The shoulder motor of a robot sticks out of the column's side and needs a cover. Datum: the motor's axis and the column's face. The motor's end is 48 mm in diameter and stands 15 mm proud of the face; its socket reaches 31 mm from the axis. The opening round it is 118 mm wide. Outside that the face is a flat ring up to 146 mm, with four M4 threads on a 130 mm circle, at 45° to the vertical.

People work beside the arm, so no screw head or sharp edge may stand out. It must keep out a 1 mm wire and come off with a hex key. There is no load but the odd knock. 100 a year.

A hundred covers a year do not justify a mould, and printed PA12 is tough enough for knocks. The wall is 3 mm.

The dome is 144 mm across, just inside the ring it sits on, and 23 mm high. That leaves 20 mm inside, 5 mm more than the motor needs. The roof is flat out to a 40 mm radius, so the socket has room too, and from there a curve runs down to the rim with no edge to catch.

The four screws sit in 8.4 mm wells on 3 mm seats. So close to the rim, a closed well would leave a thin lip where the dome curves in, so each well runs out through the rim. Printing gives this shape in one piece. On 4 mm seats the outer edge of an M4 cap head, 7 mm wide and 4 mm high, would stand about 0.2 mm out of the curve there. Seats of 3 mm put the heads below it.

CAD program (CadQuery, mm):

```python
"""Dome."""

import cadquery as cq

CLEAR = 4.5
COVER_WALL = 3
DOME_R = 72
DOME_H = 23

pcd = 130
m = 4
seat = 3  # low seats keep the heads below the curve
r = m + 0.2


def dome_body(wall):
    return (
        cq.Workplane("XZ")
        .moveTo(0, 0)
        .lineTo(0, DOME_H - wall)
        .lineTo(40, DOME_H - wall)
        .radiusArc((DOME_R - wall, 0), 34 - wall)
        .close()
        .revolve(360, (0, 0, 0), (0, 1, 0))
    )


def screw_points(z):
    """The four screw places on the bolt circle, at a height."""
    return cq.Workplane("XY", origin=(0, 0, z)).polarArray(pcd / 2, 45, 360, 4, rotate=False)


part = dome_body(0).cut(dome_body(COVER_WALL))

# Bosses in the cover, each with a sunk screw
bosses = screw_points(0).circle(m + 2).extrude(30).intersect(dome_body(1))
part = part.union(bosses)
part = part.cut(screw_points(-1).circle(CLEAR / 2).extrude(seat + 2))
part = part.cut(screw_points(seat).circle(r).extrude(40 - seat))

# Wells close to a round rim run out through it, so that no thin lip is left
runouts = (
    cq.Workplane("XY", origin=(0, 0, seat))
    .polarArray(pcd / 2 + 1.5 * r, 45, 360, 4)
    .rect(3 * r, 2 * r)
    .extrude(40 - seat)
)
part = part.cut(runouts)

result = part
```
